This piece closes the central pod of a small radio-controlled floatplane from below and carries its cell and control board. Sizes in mm; y runs aft from the nose tip, z up, all centred across.

- Flat joint with the airframe at z 35. The pod there is 37 wide at y 38 behind an elliptic nose, 36 at y 58, 33 at y 80, 28 at y 104, 21 at y 122.
- Rear end against the airframe's step at y 138, leaning 0.2 aft per mm down; undersides flush there, near z 29.
- Airframe sockets: 4.4 across, 3.3 deep, 4.4° taper, at y 7.7 and 131.5.
- Cell 9 wide, y 37.5 to 69.5, z 23 to 43; swells 0.6. Its leads loop forward to y 25, down to z 30.
- Board 0.8 thick, top at z 35, y 72 to 118, 21 wide in front, 16 behind; solder tails 2 deep as far as y 100.
- Splashed; stands and runs on the water 7° nose up; light, buoyant, crash-proof; 50,000 a year.

It has to float, weigh little and spring back after a crash, so I make it of solid expanded polypropylene, steam-moulded at 45 g a litre. Every bay opens at the glue face, so one core forms them all, the deep ones with 1.5° of draft.

The cell's slot is 10.6 mm wide at its floor: 9 for the cell, 0.5 of play on each side and 0.6 for swelling. About 4 mm of foam remains under it. A narrower bay ahead takes the loop of the leads.

The board lies in a bed 0.8 mm deep with 0.3 mm of play, flush with the glue face. Foam at both front corners of the bed keeps the board's edge off the cell. A pit at least 2.5 mm deep clears the solder tails and drains into the cell's slot, whose floor is 11 mm below the board. A floor level in the hull would not drain: with the nose 7° up its rear end would lie 4 mm lower than its mouth (33 mm × tan 7°), and splashes would stand round the solder tails. So the pit's floor falls forward, from 2.5 mm below the board at y 103 to 9 mm below it at the slot. That is a slope of 11°, 4° more than the stance, and leaves about 6 mm of foam underneath. Between pit and slot stands a wall of foam nearly 4 mm thick, with a gap 4 mm wide in the middle that lets the water through. This wall, nearly 9 mm high from the slot's floor, is all that stops the cell from sliding aft against the board's edge, for the pit is wider than the cell. There is no drain hole, because it would let water in.

Two tapered pegs, 4 mm across and 3 mm high, locate the hull with 0.2 mm of play all round.

The part in CadQuery (millimetres):

```python
"""Hull."""

import math
import cadquery as cq

DECK = 35  # glue seam between airframe and hull
WAIST = 36  # widest line of the pod
DRAFT = 1.5
NOSE_PLAN, NOSE_UNDER, NOSE_TOP = (38, 18.5), (44, 17.5), (58, 13.5)
POD_FULL = (2.6, 3)  # fullness of the section above and below its widest line
POD = [(58, 18, 18.5, WAIST, 49.5), (80, 16.5, 19.5, WAIST, 50), (104, 14, 22, WAIST, 49.5), (122, 10.5, 25, WAIST, 48.5), (140, 7.3, 29, 37, 48.5),
       (157, 6.4, 37, 42.5, 51), (175, 5.7, 46, 50.5, 56.5), (195, 5, 55.5, 60, 64.5), (210, 4.7, 62.5, 67, 70.7), (219, 4.5, 65, 69.5, 72), (225, 3.8, 67.5, 70.5, 72.3), (229, 2.5, 70.3, 71.3, 72.3)]
MOTOR_X = 47
PEG_D = 4
PEG_H = 3
PEG_TAPER = 5
HULL_PEGS = (7.7, 131.5)
HULL_END, STEP_LEAN = 138, 0.2  # the hull ends in a step
CELL = (9, 32, 20)  # pouch cell 902030 standing on its edge: thickness, length with its board, width
CELL_AT = (37.5, 23)
CELL_PLAY, CELL_SWELL = 0.5, 0.6
CELL_SLOT = CELL[0] + 2 * CELL_PLAY + CELL_SWELL
LEAD_BAY = (24.5, 28, 8)  # ahead of the cell, for the loop of its lead: front, floor, and 2 more than its width at the floor
BOARD_ENDS = [(-24, 10.5), (22, 8)]  # y and half width of the board's front and rear edge
BOARD_Y, BOARD_THICK, BOARD_PLAY = 96, 0.8, 0.3  # it is glued into a bed in the hull's seam, and the airframe covers its edges
BOARD_PIT = (103, 2.5, 9)  # under its solder joints, draining into the cell's slot: end, depth there, depth at the slot
PIT_WALL = (4, 4)  # keeps the cell from sliding aft into the pit: thickness, width of the gap that lets the water through
BOARD_CORNER = 1.5


def even(rows, count):
    """Rows at even steps, on curves through the given ones that never overshoot."""
    steps = [math.hypot(b[0] - a[0], max(abs(v - u) for u, v in zip(a[1:], b[1:]))) for a, b in zip(rows, rows[1:])]
    rates = [[(v - u) / h for u, v in zip(a, b)] for a, b, h in zip(rows, rows[1:], steps)]
    slopes = [rates[0], *([2 * p * q / (p + q) if p * q > 0 else 0 for p, q in zip(a, b)] for a, b in zip(rates, rates[1:])), rates[-1]]
    out = []
    for i in range(count):
        s, k = i * sum(steps) / (count - 1), 0
        while k < len(steps) - 1 and s > steps[k]:
            s, k = s - steps[k], k + 1
        t, h = s / steps[k], steps[k]
        out.append([(1 + 2 * t) * (1 - t) ** 2 * a + t * (1 - t) ** 2 * h * p + t * t * (3 - 2 * t) * b + t * t * (t - 1) * h * q
                    for a, b, p, q in zip(rows[k], rows[k + 1], slopes[k], slopes[k + 1])])
    return out


def oval(y, x0, x1, z0, mid, z1, full, spans=24, draft=DRAFT):
    """A cross section at y whose halves lean in from the widest line by the draft. Fullness 2 is an ellipse, 8 nearly square."""
    x, half, fine = (x0 + x1) / 2, (x1 - x0) / 2, []
    for k in range(-200, 201):
        high, power = (z1 - mid, full[0]) if k > 0 else (z0 - mid, full[1])
        rise, out = (abs(round(f(k * math.pi / 400), 12)) ** (2 / power) for f in (math.sin, math.cos))
        fine.append(complex((half - min(math.tan(math.radians(draft)) * abs(high), 0.6 * half) * rise) * out, mid + high * rise))
    run = [0]
    for a, b in zip(fine, fine[1:]):
        run.append(run[-1] + abs(b - a))
    side = [fine[0]]
    for k in range(1, spans):
        s = run[-1] * k / spans
        i = sum(r <= s for r in run) - 1
        side.append(fine[i] + (fine[i + 1] - fine[i]) * (s - run[i]) / (run[i + 1] - run[i]))
    side.append(fine[-1])
    ring = [cq.Vector(x + p.real, y, p.imag) for p in side] + [cq.Vector(x - p.real, y, p.imag) for p in side[-2:0:-1]]
    edge = cq.Edge.makeSpline(ring[-2:] + ring[:-2], periodic=True, parameters=list(range(2 * spans + 1)))
    return cq.Wire.assembleEdges([edge])


def elliptic(y, length, size):
    return size * math.sqrt(1 - (1 - min(y / length, 1)) ** 2)


def peg(at):
    return cq.Solid.makeCone(PEG_D / 2, PEG_D / 2 - PEG_H * math.tan(math.radians(PEG_TAPER)), PEG_H, cq.Vector(*at), cq.Vector(0, 0, 1))


def pod_rows():
    stations = (0.1, 0.4, 1, 2, 3.5, 6, 10, 15, 21, 28, 38, 48)
    return [(y, elliptic(y, *NOSE_PLAN), WAIST - elliptic(y, *NOSE_UNDER), WAIST, WAIST + elliptic(y, *NOSE_TOP)) for y in stations] + POD


def pod_body():
    return cq.Solid.makeLoft([oval(y, -half, half, low, mid, top, POD_FULL) for y, half, low, mid, top in even(pod_rows(), 64)])


def pocket(y0, y1, wide, mouth, end):
    """A drafted pocket on the centre plane, so wide at its end."""
    flare = 2 * (mouth - end) * math.tan(math.radians(DRAFT))
    return (
        cq.Workplane("XY", origin=(0, (y0 + y1) / 2, end))
        .rect(wide, y1 - y0)
        .workplane(offset=mouth - end)
        .rect(wide + flare, y1 - y0 + flare)
        .loft(ruled=True)
    )


def board_bed(grow=0.0):
    (front, wide), (rear, narrow) = BOARD_ENDS
    return (
        cq.Workplane("XY", origin=(0, BOARD_Y, DECK - BOARD_THICK))
        .polyline([(-wide - grow, front - grow), (wide + grow, front - grow), (narrow + grow, rear + grow), (-narrow - grow, rear + grow)])
        .close()
        .extrude(BOARD_THICK + 1)
        .edges("|Z")
        .fillet(BOARD_CORNER)
    )


def board_pit():
    """The pit under the board. Its floor falls forward, and drains through the gap in the wall behind the cell."""
    slot, (end, *depths), (thick, gap) = CELL_AT[0] + CELL[1] + CELL_PLAY, BOARD_PIT, PIT_WALL
    high, low = (DECK - BOARD_THICK - depth for depth in depths)
    floor = cq.Plane((0, slot, low), (1, 0, 0), (0, low - high, end - slot))
    return (
        pocket(slot + thick, end, CELL_SLOT - 1, DECK + 1, low)
        .union(pocket(slot - 1, slot + thick + 1, gap, DECK + 1, low))
        .cut(cq.Workplane(floor).rect(100, 100).extrude(-50))  # the sloping floor
        .union(pocket(slot - 1, slot + thick + 1, CELL_SLOT - 1, DECK + 1, high))  # over the wall
    )


def hull_side():
    """All that lies on the hull's side of its glue seam."""
    return (
        cq.Workplane("YZ")
        .polyline([(-1, 0), (HULL_END + STEP_LEAN * DECK, 0), (HULL_END, DECK), (-1, DECK)])
        .close()
        .extrude(MOTOR_X / 2, both=True)
    )


hull = cq.Workplane(obj=pod_body()).intersect(hull_side())
for y in HULL_PEGS:
    hull = hull.union(cq.Workplane(obj=peg((0, y, DECK))))

# slot for the cell, and the bay for its lead
hull = hull.cut(pocket(CELL_AT[0] - CELL_PLAY, CELL_AT[0] + CELL[1] + CELL_PLAY, CELL_SLOT, DECK + 1, CELL_AT[1]))
hull = hull.cut(pocket(LEAD_BAY[0], CELL_AT[0] + 1, LEAD_BAY[2] - 2, DECK + 1, LEAD_BAY[1]))

# bed for the board, and the pit under it
hull = hull.cut(board_bed(BOARD_PLAY))
hull = hull.cut(board_pit())

result = hull
```
